Two motor driver chips stand side by side on a circuit board, each giving off about 1.2 W. Design the part that cools them and holds them upright. There are two such pairs in a controller, 400 parts a year.

Datum: on the board's top, below the middle of the chips' mounting face. The chips' M3 screw holes are 11.5 mm to either side and 18.3 mm up; their metal tabs are 20 mm wide and reach from 4.3 to 21.3 mm up. The board, 1.6 mm thick, has 3.5 mm holes for M3 screws from below, 15 mm to either side and 14 mm behind the face.

The board ends 27 mm behind the face. Another board lies 25 mm above, and the next pair's cooler allows this one 48 mm of length. A fan draws air along the row of chips. That air may reach 50 °C; keep the mounting face under 100 °C.

One constant section can give a mounting face, a foot and fins, so I saw 46 mm lengths from a 6063 extrusion, drill and tap them in a jig and black anodise them. The section is 24 mm deep and 23 mm high, which leaves 2 mm under the upper board.

The upright web and the foot are both 4 mm thick, enough for 1.3 diameters of M3 thread. Two 2 mm fins run lengthwise, along the draught. The gaps between them are 7.5 mm wide and 20 mm deep, under 3 to 1, which an extrusion die can stand. The chip screws come out in the upper gap, clear of both fins.

About 127 mm of the outline meets moving air: 127 × 46 = 5,800 mm². For two chips the rise is 2.4 W / (10 W/m²K × 0.0058 m²) = 41 K, so the face runs at about 91 °C.

The part in CadQuery (millimetres):

```python
"""Heat sink."""

import cadquery as cq

SINK_L, SINK_D, SINK_H, SINK_WEB, SINK_FIN, SINK_PITCH = 46, 24, 23, 4, 2, 9.5
SINK_FEET, CHIP_X, CHIP_HOLE_H = [(-15, -14), (15, -14)], (-11.5, 11.5), 18.3

# fins lie along the draught, which follows the row of chips
gaps = (
    cq.Workplane("YZ")
    .pushPoints(
        [(-SINK_WEB - SINK_D / 2, SINK_WEB + i * SINK_PITCH + (SINK_PITCH - SINK_FIN) / 2) for i in range(2)]
    )
    .rect(SINK_D, SINK_PITCH - SINK_FIN)
    .extrude(SINK_L / 2, both=True)
)
feet_holes = cq.Workplane("XY").pushPoints(SINK_FEET).circle(1.5).extrude(SINK_WEB)
chip_holes = (
    cq.Workplane("XZ")
    .pushPoints([(x, CHIP_HOLE_H) for x in CHIP_X])
    .circle(1.5)
    .extrude(SINK_WEB)
)

sink = (
    cq.Workplane("XY")
    .box(SINK_L, SINK_D, SINK_H, centered=(True, False, False))
    .translate((0, -SINK_D, 0))
    .cut(gaps)
    .edges("|X")
    .fillet(0.6)
    .cut(feet_holes)
    .cut(chip_holes)
)

result = sink
```
